Background: a vacuum gripper for building panels hangs from a long frame of 4 mm aluminium sheet, a channel that is open below. Under a panel held off centre it would twist. This part closes it.

- Datum: the robot's flange axis, x along the frame. The sides are 492 mm apart inside. Cross tubes bound the opening at x = -1,170 and x = 110.
- Partitions stand on the part at x = -640 and x = -164.
- Eight frame screws on a circle of 108 mm radius about the datum are driven from below.
- A valve block, 300 x 160 mm, centred at x = -400, y = -100, goes in and out from below, with its hoses.
- Load: a panel force of 1,400 N, up to 100 mm off the frame's middle.
- It adds to the load on the wrist, so mass counts.
- 30 a year.

An open channel is soft in torsion; closed to a box it is far stiffer. The part is therefore a plate over the whole opening, 1,280 x 492 mm, welded to sides and tubes. It is 4 mm 5052-H32, like the frame, so that both edges of a weld heat alike.

Access decides the openings. A hatch, 410 x 380 mm, passes the valve block with 10 mm to spare at its nearest side. A notch 260 mm wide, open to the rear tube, reaches x = -130, so a driver gets to all eight screws.

Ledges at least 56 mm wide remain along the sides and stiffen their lower edges. Cross strips of 58 and 70 mm lie under the two partitions.

Over the hatch the box is open again, and much softer than a whole one: there the two ledges pass on the floor's shear by bending. 1,400 N at 100 mm twist the frame with 140 Nm. In a box 250 mm high that puts 140 / (2 x 0.25) = 280 N across the floor, 140 N on each ledge. Held at both ends over 410 mm, a ledge sees 140 x 0.205 = 29 Nm, or 14 MPa in its 56 x 4 mm, and gives 0.2 mm sideways. Soft from welding, 5052 yields at about 65 MPa, so the ledges hold. Beside the notch the floor is wider and the span shorter.

The front part needs no access, but a full sheet would be dead weight. Three triangular windows leave two diagonals, about 50 to 70 mm wide, which carry the shear like a truss. Their corners have 15 mm radii against cracks.

All of it is one flat outline, cut by laser.

The model, in FreeCAD:

```python
"""Frame floor. Closes the channel to a box, except at the hatch and the notch, and stiffens the lower edges of its sides. The hatch passes the valves and hoses, the notch a driver for the frame's screws."""

import FreeCAD as App
import Part
from FreeCAD import Vector

FRAME_WIDTH = 500
FRAME_SHEET = 4
FRAME_X = (-1250, 190)
FRAME_WEB_END = -640
FLOOR_LEDGE = 56
FLOOR_HATCH_X = (-610, -200)
FLOOR_NOTCH = 130
REAR_CROSS = (80, 150, 5)
FRONT_CROSS = (80, 50, 5)


def prism(corners, height):
    """A polygon extruded up from the XY plane; a corner may carry its own radius as a third number."""
    points = [Vector(corner[0], corner[1], 0) for corner in corners]
    solid = Part.Face(Part.makePolygon(points + points[:1])).extrude(Vector(0, 0, height))
    for radius in sorted({corner[2] for corner in corners if len(corner) > 2}):
        middles = [Vector(corner[0], corner[1], height / 2) for corner in corners if corner[2:] == (radius,)]
        edges = [e for e in solid.Edges if any(e.CenterOfMass.distanceToPoint(m) < 0.01 for m in middles)]
        solid = solid.makeFillet(radius, edges)
    return solid


FRAME_INSIDE = FRAME_WIDTH - 2 * FRAME_SHEET

front, rear, half = FRAME_X[0] + FRONT_CROSS[0], FRAME_X[1] - REAR_CROSS[0], FRAME_INSIDE / 2
edge, start, end = half - FLOOR_LEDGE, front + FLOOR_LEDGE, FRAME_WEB_END - FLOOR_LEDGE / 2
side = [(front, half), (rear, half), (rear, FLOOR_NOTCH), (-FLOOR_NOTCH, FLOOR_NOTCH, 30)]
openings = [[(x, y) for x, y in zip(FLOOR_HATCH_X + FLOOR_HATCH_X[::-1], (-edge, -edge, edge, edge))],
            [(start, edge - FLOOR_LEDGE), (start, FLOOR_LEDGE - edge), (end - FLOOR_LEDGE, 0)],
            *[[(start + FLOOR_LEDGE, way * edge), (end, way * edge), (end, way * FLOOR_LEDGE / 2)] for way in (-1, 1)]]

part = prism(side + [(x, -y, *rest) for x, y, *rest in side[::-1]], FRAME_SHEET)
for corners in openings:
    part = part.cut(prism([(x, y, 15) for x, y in corners], FRAME_SHEET))

result = part
Part.show(result)
```
